A robot's control box is a loose cover, 241 mm wide and 429 mm high inside, that has to be mounted on the flat side of a mast so that it comes off with four M4 screws; this piece is the mount between them. Heights count from the cover's inner floor, widths from its middle. The M4 screws enter through the cover's floor and roof at ±60 mm, 17 mm out from the mast. The mast offers M6 nuts at ±47 mm, 42.5 and 387.5 mm up, and cables arrive through 20 mm holes at 204.5 mm on the middle line and at 272.5 mm, 30 mm to the front, in grommets that line the mast's wall and the mount together. A terminal block needs two M3 threads at 132.5 and 168.5 mm, where the mast has 7 mm holes for the screws' tips. The emergency stop's barrel ends 18 mm from the mast, 65 mm up. It is slapped with up to 250 N. Production is 200 a year.

The cover's screws come from below and above, so the mount needs a face at each end. A strip of 3 mm DC01, 200 mm wide, is laser cut and bent into a shallow channel whose two flanges stand out 28 mm from the mast. Each has two 5.4 mm holes for M4 clinch nuts, 17 mm out.

Over the flanges it measures 428.6 mm, so the cover slides on with 0.4 mm of play, and its upper screws pull that shut.

Four 6.6 mm holes take the M6 screws into the mast, and two 20 mm holes pass the cables. Thickness is set by the terminal block: 3 mm gives an M3 thread six turns, so no nuts are needed behind. The web lies flat on the mast, which leaves 15 mm behind the emergency stop. The piece is narrower than the cover, so nothing fouls the cover's side walls.

The model, in CadQuery:

```python
"""Box back. Heights are above the robot's floor: the cover's inner floor is at z = 1147.5, and its middle at x = -15.
The mast's face is at y = 0, the flanges point to -y, and the front is -x."""

import cadquery as cq

CLEAR = {3: 3.4, 4: 4.5, 5: 5.5, 6: 6.6, 8: 9, 10: 11, 12: 13.5, 20: 21}  # ISO 273 clearance holes
CLINCH = {4: (5.4, 7.9, 2), 6: (8.75, 11, 4)}  # a clinch nut's hole, outside and height


def grid(xs, ys):
    return [(x, y) for x in xs for y in ys]


def pair(half, middle=0):
    return middle - half, middle + half


COVER_T = 1.5
PORT_D = 20
TERMINAL_SCREWS = pair(18)
MAST_FRONT = -140
MAST_REAR = 110
MAST_HALF = 120
MAST_X = (MAST_FRONT + MAST_REAR) / 2
BOX_Z = (1146, 1578)
BOX_BACK_T, BOX_BACK_SCREWS, BOX_JUNCTION_Z = 3, grid(pair(47, MAST_X), (1190, 1535)), 1298
BOX_PORTS, BOX_JUNCTION_SCREWS = [(MAST_X, 1352), (MAST_X - 30, 1420)], [(MAST_X, BOX_JUNCTION_Z + z) for z in TERMINAL_SCREWS]
BOX_SCREWS, BOX_PLAY = grid(pair(60, MAST_X), [-MAST_HALF - 17]), 0.4  # the screws enter from above and below; the play is at the top only

t, half = BOX_BACK_T, 100
low, high = BOX_Z[0] + COVER_T, BOX_Z[1] - COVER_T - BOX_PLAY
depth = 22 + 2 * t  # the flat flange and its bend

back = (
    cq.Workplane("YZ", origin=(MAST_X, 0, 0))
    .polyline([
        (0, low), (0, high), (-depth, high), (-depth, high - t),
        (-t, high - t), (-t, low + t), (-depth, low + t), (-depth, low),
    ])
    .close()
    .extrude(half, both=True)
    # the bends, inside and outside
    .edges("|X and >>Y[-2]").fillet(t)
    .edges("|X and >Y").fillet(2 * t)
    # holes in the back
    .copyWorkplane(cq.Workplane("XZ"))
    .pushPoints(BOX_BACK_SCREWS).circle(CLEAR[6] / 2).cutBlind(t)
    .pushPoints(BOX_PORTS).circle(PORT_D / 2).cutBlind(t)
    .pushPoints(BOX_JUNCTION_SCREWS).circle(3 / 2).cutBlind(t)
    # clinch nut holes through both flanges
    .copyWorkplane(cq.Workplane("XY"))
    .pushPoints([(x, y + MAST_HALF) for x, y in BOX_SCREWS]).circle(CLINCH[4][0] / 2).cutBlind(BOX_Z[1])
)

result = back
```
